Customers open a freezer's glass door by this part, one hand at a time and sometimes in gloves, with a tug of up to 100 N. It sits on the flat front of the door's 48 mm wide aluminium frame; measured from the door's free edge, a bar inside the frame offers M4 threads 6 mm in, at mid-height of the handle and 90 mm above and below. The glass begins 48 mm in and must stay visible. The shop needs 3,000 a year, for wiping with household cleaners at room temperature.

A constant section suits a grip that is the same all along, so the handle is cut from a 6063-T6 aluminium extrusion, then drilled, deburred and coated black. It is 240 mm long, which leaves 30 mm beyond the outer screws and gives tall and short customers a choice of height.

The section is 3 mm thick throughout. A 17 mm foot lies on the frame, a web stands out from it, and a 24 mm wide front plate ends in a short lip turned back toward the door. The whole stands 35 mm out, and the lip leaves 26 mm for fingers. It ends 38 mm from the door's edge, so it doesn't cover the glass.

A 100 N tug at the lip acts about 30 mm from the screws. Across the foot, less its three 4.5 mm holes, that gives 3,000 / (226 × 3² / 6) = 9 MPa. The thickness is there for stiffness and a solid feel, not strength.

The model, in CadQuery:

```python
"""Handle."""

import cadquery as cq

CLEAR = 4.5
HANDLE_L, HANDLE_OUT, HANDLE_T = 240, 35, 3

# Section of the extrusion: one face of its wall, then back along the other
line = [
    (35, HANDLE_T - HANDLE_OUT + 6),
    (35, HANDLE_T - HANDLE_OUT),
    (17, HANDLE_T - HANDLE_OUT),
    (17, 0),
    (0, 0),
]
far = [
    (35 + HANDLE_T, HANDLE_T - HANDLE_OUT + 6),
    (35 + HANDLE_T, -HANDLE_OUT),
    (17 - HANDLE_T, -HANDLE_OUT),
    (17 - HANDLE_T, -HANDLE_T),
    (0, -HANDLE_T),
]

# Corners on the inside and the outside of the three bends
inside = [line[1], line[2], far[3]]
outside = [far[1], far[2], line[3]]


def along(corners):
    """Picks the edges that run along z through the corners."""
    return lambda e: (round(e.Center().x), round(e.Center().y)) in corners


handle = (
    cq.Workplane("XY")
    .polyline(line + far[::-1])
    .close()
    .extrude(HANDLE_L / 2, both=True)
)
handle = handle.edges("|Z").filter(along(inside)).fillet(HANDLE_T)
handle = handle.edges("|Z").filter(along(outside)).fillet(2 * HANDLE_T)

screws = (
    cq.Workplane("XZ")
    .pushPoints([(6, z) for z in (-90, 0, 90)])
    .circle(CLEAR / 2)
    .extrude(2 * HANDLE_T, both=True)
)

result = handle.cut(screws)
```
